Job: close the front of an air cylinder, and guide and seal its piston rod. 20,000 a year. All depths run inward from the outer face, which rests on a 22 x 1 mm retaining ring.

- Seat in the housing: 22 mm H8, with a step at 5 mm; 21 mm bore beyond. Leave axial play for snapping the ring in.
- Rod: 9.98 mm, ground, sliding at up to 500 mm/s. Separate guides carry the side load.
- Seals: O-ring 19 x 1.5 mm to the seat; U-cup 10 x 14 x 2.8 mm to the rod.
- Stop ring: 14 mm outside, 2.5 mm high, back bead 14.7 x 0.6 mm. Its face must lie at 10.6 mm and meet the piston first.
- Air comes through the bore wall at 5.5 to 9.5 mm and must pass to the piston.
- Load: 470 N outward at proof pressure, when the piston rests on the stop ring.

Rod, seals and seat share one axis, so this is a turned piece, in 6061-T6, chromated. The outside is 21.97 mm, a close fit in the seat, because the rod's line depends on it. The bore is 10.03 mm and runs directly on the rod. A separate bush would add a part, and the side load is carried elsewhere. The price is that a misaligned rod will wear the aluminium.

The U-cup sits in a groove 14 mm across and 3 mm wide, behind a 1.2 mm land. The O-ring's 19.6 mm root gives its cord 20 percent of squeeze. The flange is 4.7 mm long, which leaves 0.3 mm to the step for fitting the ring.

Behind the flange a 17 mm neck leaves a 2 mm gap in the 21 mm bore, and the incoming air flows through it. The length of 9.6 mm and a pocket 1.5 mm deep put the stop ring's face at 10.6 mm. A 14.9 mm undercut holds its bead.

The part in build123d (millimetres):

```python
"""Collar."""

from build123d import *

STROKE = 30
ROD_D = 10
BODY_L = 37 + STROKE
TRAVEL = STROKE + 0.4  # within 30 +1.5/0 however the pieces between the two rings scatter and the bumpers give
EDGE = 0.3  # broken edges and lead-ins
SEAT_D = 22
RING_T = 1
REAR_RING_DEPTH = 3
FRONT_RING_DEPTH, SEAT_DEPTH = 2.5, 8.5
COLLAR_D = SEAT_D - 0.03
NECK_D, COVER_PLAY = 17, 0.3  # the play lets a ring snap in; the air then keeps its cover on it
GASKET_ROOT_D = 19.6
GASKET_GROOVE_W = 2
HEAD_X, HEAD_L = REAR_RING_DEPTH + RING_T, 7.5
COLLAR_X = BODY_L - FRONT_RING_DEPTH - RING_T
COLLAR_FLANGE = COLLAR_X - (BODY_L - SEAT_DEPTH) - COVER_PLAY
COLLAR_BORE = ROD_D + 0.03
ROD_SEAL_D = 14
ROD_SEAL_GROOVE_W = 3
ROD_SEAL_LAND = 1.2
BUMPER_D = 14
BUMPER_H = 2.5
BUMPER_PROUD = 1
POCKET_D, POCKET_DEPTH, UNDERCUT_D, UNDERCUT_W = BUMPER_D + 0.1, BUMPER_H - BUMPER_PROUD, 14.9, 0.7
PISTON_L = 10
PISTON_X = HEAD_X + HEAD_L + BUMPER_PROUD + TRAVEL  # rear face, extended
COLLAR_L = COLLAR_X - (PISTON_X + PISTON_L + BUMPER_PROUD)


def half_section(points):
    """A closed outline of (radius, z) points, to revolve about z."""
    with BuildSketch(Plane.XZ) as section:
        Polygon(*points, align=None)
    return section.sketch


def cover_outline(d, flange, length):
    """From the outer face (z = 0) over gasket groove, flange and neck into the bumper's pocket."""
    r, root, n = d / 2, GASKET_ROOT_D / 2, NECK_D / 2
    land, floor = (flange - GASKET_GROOVE_W) / 2, length - POCKET_DEPTH
    return [(r - EDGE, 0), (r, EDGE), (r, land), (root, land), (root, flange - land), (r, flange - land), (r, flange - EDGE), (r - EDGE, flange),
            (n, flange), (n, length - EDGE), (n - EDGE, length), (POCKET_D / 2 + EDGE, length), (POCKET_D / 2, length - EDGE),
            (POCKET_D / 2, floor + UNDERCUT_W), (UNDERCUT_D / 2, floor + UNDERCUT_W), (UNDERCUT_D / 2, floor)]


b, seal, seal_end = COLLAR_BORE / 2, ROD_SEAL_D / 2, ROD_SEAL_LAND + ROD_SEAL_GROOVE_W
floor = COLLAR_L - POCKET_DEPTH
section = half_section([(b + EDGE, 0), *cover_outline(COLLAR_D, COLLAR_FLANGE, COLLAR_L), (b + EDGE, floor), (b, floor - EDGE),
                        (b, seal_end), (seal, seal_end), (seal, ROD_SEAL_LAND), (b, ROD_SEAL_LAND), (b, EDGE)])
with BuildPart() as collar:
    revolve(section, Axis.Z)

result = collar.part
```
